A reverse gear in a small vehicle's gearbox turns on this fixed pin, which only one wall supports.

Distances are from the wall's inner face, in mm:
- The aluminium wall is 24 thick; its bore is 15.97, and the pin must stay inside the outer face.
- The gear's body reaches from 0.3 to 43 into the box, and the pin must keep it from drifting off.
- The gear's body has an 18 bore. Its bronze bush has a 16.1 bore and lies between 2 and 42.
- Tooth forces: 400 N at 37.5 and 280 N at 9, at worst in the same direction.
- Semi-fluid grease. Two a year.

Held at one end, the pin bends most where it enters the wall: 400 × 37.5 + 280 × 9 = 17.5 N m. On 16 mm that is 44 MPa, so stiffness and strength are both in hand.

The wall end is a press fit, 0.03 mm over the bore, and 23 mm long. It stops 1 mm short of the wall's outer face.

At the free end I turn a head 22 mm across and 3 mm thick in one piece with the pin. It starts 43.3 mm from the wall and gives the gear 0.3 mm of play on that side. No clip or groove is needed, and the pin is pressed in through the gear from inside the box.

The bronze bush wants a hard, smooth partner. The pin is therefore 16MnCr5, turned, case-hardened and ground.

CAD program (CadQuery, mm):

```python
"""Idler pin. z = 0 is the gear's free end, 43 from the wall's inner face, and z runs toward the wall.

STAGE_1 is that end and GEARBOX_FACE the wall's outer face, both measured from the gearbox's rear face.
"""

import cadquery as cq

EDGE = 0.5  # lead-in on turned edges and seats
IDLER_PIN = 16
GEARBOX_FACE = 152
STAGE_1 = 85

result = (
    cq.Workplane("XY", origin=(0, 0, -3.3))
    .circle(22 / 2)
    .extrude(3)
    .edges("%CIRCLE")
    .chamfer(EDGE)
    .faces(">Z")
    .workplane()
    .circle(IDLER_PIN / 2)
    .extrude(GEARBOX_FACE - STAGE_1 - 1 + 0.3)
    .faces(">Z")
    .edges()
    .chamfer(EDGE)
)
```
